Where a drone's arm leaves the body, water must stay out. The seal sits between the tube and two plastic covers whose joint lies on the tube's centreline. Datum: the covers' outside face at that line, x outward along the tube.

- Tube: 40 mm outside diameter, pushed in from outside after the seal is in place. Its end has a 0.5 mm chamfer.
- Opening: 46 mm round, half in each cover. The covers are 2 mm thick, and each leans inward 3° away from the joint line.
- Joint: the lower cover's rim lies on the centreline, the upper one's 1.5 mm above it. A sponge strip fills the gap and butts against the seal's groove on both sides.
- The upper cover comes off for service, and the seal should then stay put.
- No load beyond the fit; some vibration from the rotor.
- Hose rinsing, sunlight, pesticides, frost.
- Yearly need: 1,200.

Rubber has to fill the 3 mm between tube and opening and press on both. A 38 mm bore under a 46 mm groove gives 4 mm of rubber. Squeezed to 3 mm, it is compressed by a quarter, which seals while the tube can still be pushed through by hand.

The covers lean, so over a 23 mm radius their skin wanders 1.2 mm in x. With 2 mm of thickness that makes 3.2 mm, and the groove is 3.5 mm wide. Its flanges hold the ring in the lower cover when the upper one is lifted. The outer flange is the larger, 54 mm across, and tapers toward the tube so that water runs off.

The outer mouth opens to 40.6 mm, so the arriving tube finds its way without rolling the lip inward.

EPDM resists weather and watery chemicals. The ring is pressed in a mould round a mandrel.

The model, in build123d:

```python
"""Arm seal. Its groove takes the rims of both shells; x = 0 is their outside at the seam."""

from build123d import *

NOTCH_D = 46
SEAL_GRIP = 1
ROOT_D = 40


def outline(points, plane=Plane.XZ):
    """Half the section of a round piece: (radius, height) on XZ, or (length, radius) on XY."""
    with BuildSketch(plane) as sketch:
        Polygon(*points, align=None)
    return sketch.sketch


bore, groove = ROOT_D / 2 - SEAL_GRIP, NOTCH_D / 2
with BuildPart() as seal:
    revolve(outline([(-5.5, bore), (-5.5, 25), (-3.5, 25), (-3.5, groove), (0, groove), (0, 27), (4, 27), (10, 22), (10, ROOT_D / 2 + 0.3), (7, bore)], Plane.XY), Axis.X)

result = seal.part
```
